A battery pack's negative pole has two output terminals, but only one cable lug arrives from inside. A conductor must join the three. Its datum is midway between the terminals, on the face of their brass pillars, seen from the panel's front.

- Pillars: hexagons 17 mm across flats, at x = ±17.5, each with an M10 bolt and an 18.1 mm spring washer.
- Lug: 17 mm wide palm with an M8 bolt at x = 17.5, 26 mm below the pillars' line. A 21 mm washer lies on the pillar side.
- Carries 150 A continuously, possibly all through one terminal.
- The opposite pole's live bar begins at x = -41; steel struts pass 21 mm above the pillars' line. Keep 3 mm from both.
- Joints must not corrode in a dry room over the pack's life.
- Yearly need: 200.

All three joints lie in one plane, so a flat L needs no bending. It is cut by laser from 4 mm copper, tumbled to remove burrs and tinned to protect the contact faces.

A width of 22 mm covers the pillars and the 21 mm washer. The plain section is 22 x 4 = 88 mm², or 1.7 A/mm² at 150 A. The tightest place is the turn between the inner corner and the nearer terminal's hole, when all current goes to the far terminal. About 47 mm² remain there. Even if that side carried everything it would see 3.2 A/mm², over a few millimetres.

The holes are 11 mm for M10 and 9 mm for M8, which leaves play for the pillars' positions. All corners have 4 mm radii; the one inside the L also adds copper at the tightest place.

The bar ends at x = -28.5, which is 12.5 mm from the opposite pole. Its top edge is 10 mm below the struts.

CAD program (FreeCAD, mm):

```python
"""Negative bar. Bridges the two negative pillars and takes the cable lug; origin midway between the pillars, on the face away from them: they touch the bar at z = 4"""

import FreeCAD as App
import Part
from FreeCAD import Vector

CLEAR = {3: 3.4, 4: 4.5, 5: 5.5, 6: 6.6, 8: 9, 10: 11}
TERMINAL_X = 50.5
TERMINAL_Z = 432
TERMINAL_PITCH = 35
BAR_T = 4
BAR_W = 22
BAR_R = 4
NEGATIVE_LUG = (68, 406)

half = BAR_W / 2
end = TERMINAL_PITCH / 2 + half
bolt = Vector(NEGATIVE_LUG[0] - TERMINAL_X, NEGATIVE_LUG[1] - TERMINAL_Z, 0)

outline = Part.makePolygon([
    Vector(-end, half, 0),
    Vector(-end, -half, 0),
    Vector(end - BAR_W, -half, 0),
    Vector(end - BAR_W, bolt.y - half, 0),
    Vector(end, bolt.y - half, 0),
    Vector(end, half, 0),
    Vector(-end, half, 0),
])
bar = Part.Face(outline).extrude(Vector(0, 0, BAR_T))
bar = bar.makeFillet(BAR_R, [e for e in bar.Edges if e.BoundBox.ZLength > BAR_T / 2])

holes = [Part.makeCylinder(CLEAR[10] / 2, BAR_T, Vector(x, 0, 0)) for x in (-TERMINAL_PITCH / 2, TERMINAL_PITCH / 2)]
holes.append(Part.makeCylinder(CLEAR[8] / 2, BAR_T, bolt))
bar = bar.cut(holes)

result = bar
Part.show(result)
```
